Used gel cards slide down a chute into a waste bin. While the bin is out, this part must hold them back; then it swings clear.

Datum: the motor shaft's axis, at the chute's middle (x = 0).

- Chute walls at x = -22 and +20.5; on the left a rim 8.5 mm high stands in to -20.5.
- The floor slopes down at 40° and passes 103.5 mm from the axis, measured square to it. The deck is 24 mm above the axis.
- Motor on the right. Its 5 mm shaft ends at x = 2; a flat, 2 mm from the axis, looks up in the closed position and runs from x = 2 to 19.
- Swing: 70° downstream. Cards are 72 x 53 mm, 6.6 mm thick, and may tumble.
- Load: three cards of 10 g. Rated torque 30 mN·m.

Dry indoor air, with splashes of saline and blood. We need 250 a year.

A tumbling card needs its diagonal, 89 mm, to pass. With a 12 mm hub, 103.5 - 6 leaves 97 mm under it, so the flap can hang from above, on the motor's shaft alone.

At 250 a year, hub, blade and screw boss are sintered in one piece from PA12, without a tool. The blade is 36 mm wide, from x = -19 to 17, and clears the left rim by 1.5 mm and the right wall by 3.5 mm. It is 3 mm thick and straight for 99 mm. Then it bends 8 mm uphill and ends 126 mm below the axis, about 2 mm off the floor, too little for a card to slip under.

The bore has a flat to match the shaft and grips 15 mm of it. Sintered holes stray by 0.1 to 0.2 mm, mostly to the tight side, so a bore of the shaft's own 5 mm might not let it in. The bore is therefore 5.2 mm, and its flat lies 2.1 mm from the axis; the screw takes up the play. A boss 8 mm across stands 14 mm up from the axis, with a 2.9 mm pilot for a screw that bears on the flat. It stays under the deck throughout the swing. With the flap open it leans uphill, and its screw's head comes 9.1 mm nearer to the floor than the axis. That is the narrowest place: 103.5 - 9.1 leaves 94 mm, still more than a card's diagonal.

The model, in FreeCAD:

```python
"""Waste flap. Holds used cards in the chute while the waste drawer is out."""

import FreeCAD as App
import Part
from FreeCAD import Vector

RIGHT = Vector(1, 0, 0)
UP = Vector(0, 0, 1)
FLAP_L = 126
FLAP_SET_X = 8


def rod(d, point, way, length):
    """A cylinder from the point along the way."""
    return Part.makeCylinder(d / 2, length, Vector(*point), way)


def prism(span, corners):
    """An outline across x, extruded over the span."""
    points = [Vector(span[0], y, z) for y, z in corners]
    outline = Part.makePolygon(points + points[:1])
    return Part.Face(outline).extrude(RIGHT * (span[1] - span[0]))


def d_bore(span):
    """A hole along x for a shaft of 5, whose flat looks up. It is 0.2 wider, since sintered holes come out tight."""
    length = span[1] - span[0]
    bore = rod(5.2, (span[0], 0, 0), RIGHT, length)
    return bore.cut(Part.makeBox(length, 6, 2, Vector(span[0], -3, 2.1)))


flap = rod(12, (-19, 0, 0), RIGHT, 36)
flap = flap.fuse(rod(8, (FLAP_SET_X, 0, 0), UP, 14))
flap = flap.fuse(prism((-19, 17), [(0, 0), (0, 27 - FLAP_L), (8, -FLAP_L), (5, -FLAP_L - 1), (-3, 27 - FLAP_L), (-3, 0)]))
flap = flap.removeSplitter()
flap = flap.cut(d_bore((0, 17)))
flap = flap.cut(rod(2.9, (FLAP_SET_X, 0, 2), UP, 12))  # pilot for the screw that bears on the shaft's flat

result = flap.removeSplitter()
Part.show(result)
```
